A large enclosed filament printer clears its nozzle over a bin on the chamber floor. 150 bins are needed a year.

- Datum: the point on the flat floor cover straight below the purging nozzle, which is 1105 mm above it.
- Strands of plastic leave the nozzle at up to 320 °C, curl as they fall, and must land in the bin.
- The bed's edge passes 25 mm to the left of the datum. At its lowest, the bed's underside is 178 mm above the cover.
- A chamber wall stands 59 mm to the right, and a debris tray begins 170 mm to the left.
- Two screw heads, 9.5 mm across, stand up from the cover 147 mm in front of and 147 mm behind the datum, 22 mm to the left. The bin must stand flat.
- It is lifted out by hand each week, through the front doors.
- Chamber air reaches 70 °C.

The bin has to catch hot, curling strands in a narrow strip of floor and come out without tools. I make it a plain open tray of 1 mm steel sheet, laser-cut, folded up on four sides and powder coated. Steel isn't harmed by plastic that leaves the nozzle at 320 °C.

It is 130 mm wide. The wall limits it on the right, where it ends 55 mm from the purge point and 4 mm short of the wall. On the left it reaches 75 mm, so it also catches what drifts 50 mm under the bed's edge.

The length of 270 mm fits between the two screw heads with 7 mm to spare at each end. The heads also keep the loose bin from wandering forward or back.

The walls are 40 mm high, far below the lowered bed. The corners stay open by about 1.4 mm, widening to 8.5 mm at the rounded rim, and aren't welded, because the waste is strands and not liquid.

Square corners and raw 1 mm edges can cut the hand that lifts the bin. So the eight upper corners of the walls are rounded to 5 mm, and all edges are deburred ahead of the coating.

The model, in build123d:

```python
"""Purge bin. The origin is the middle of its underside, 10 mm to the left of the brief's datum; x runs to the right, y to the back and z up."""

from build123d import *

T, THIN = 1.5, 1  # the functions' default sheet, not used here, and the bin's sheet; every inside bend radius is one thickness
PURGE_BIN = (130, 270, 40)
CORNER_R = 5  # at the walls' upper corners, for the hand; all edges are deburred ahead of the coating
XP = (1, 0, 0)
YP = (0, 1, 0)
UP = (0, 0, 1)


def span(length, middle=0):
    return middle - length / 2, middle + length / 2


def prism(sketch, axis, ends, mode=Mode.ADD):
    """Extrudes a sketch along an axis. Its coordinates are (y, z) along X, (x, z) along Y and (x, y) along Z."""
    plane, way = {"X": (Plane.YZ, XP), "Y": (Plane.XZ, YP), "Z": (Plane.XY, UP)}[axis]
    start = Pos(Vector(way) * min(ends)) * plane.location
    extrude([f.moved(start) for f in sketch.faces()], amount=abs(ends[1] - ends[0]), dir=way, mode=mode)


def outline(points):
    """A closed outline; a third number rounds that corner."""
    corners = [p[:2] for p in points]
    clockwise = sum(a[0] * b[1] - a[1] * b[0] for a, b in zip(corners, corners[1:] + corners[:1])) < 0
    with BuildSketch() as face:
        Polygon(*(corners[::-1] if clockwise else corners), align=None)
        for u, v, r in (p for p in points if len(p) == 3):
            fillet(face.vertices().sort_by_distance((u, v, 0))[0], r)
    return face.sketch


def fold(axis, path, ends, t=T):
    """Sheet with square bends, which lies on the left of the path."""
    ways = [(Vector(b) - Vector(a)).normalized() for a, b in zip(path, path[1:])]
    inward = [Vector(-w.Y, w.X) * t for w in ways]
    shifts = [inward[0], *(a + b for a, b in zip(inward, inward[1:])), inward[-1]]
    far = [(p[0] + s.X, p[1] + s.Y) for p, s in zip(path, shifts)]
    radii = [2 * t if a.cross(b).Z > 0 else t for a, b in zip(ways, ways[1:])]
    near_bends, far_bends = [(*p, r) for p, r in zip(path[1:], radii)], [(*p, 3 * t - r) for p, r in zip(far[1:], radii)]
    prism(outline([path[0], *near_bends, path[-1], far[-1], *far_bends[::-1], far[0]]), axis, ends)


def pan(w, h, deep, t=T):
    """A sheet on z = 0 with its four edges folded up."""
    fold("Y", [(-w / 2, deep), (-w / 2, 0), (w / 2, 0), (w / 2, deep)], span(h - 4 * t), t)
    fold("X", [(-h / 2, deep), (-h / 2, 0), (h / 2, 0), (h / 2, deep)], span(w - 4 * t), t)


with BuildPart() as p:
    pan(*PURGE_BIN, THIN)
    fillet(p.edges().group_by(Axis.Z)[-1].group_by(SortBy.LENGTH)[0], CORNER_R)  # the short edges at the walls' upper ends

result = p.part
```
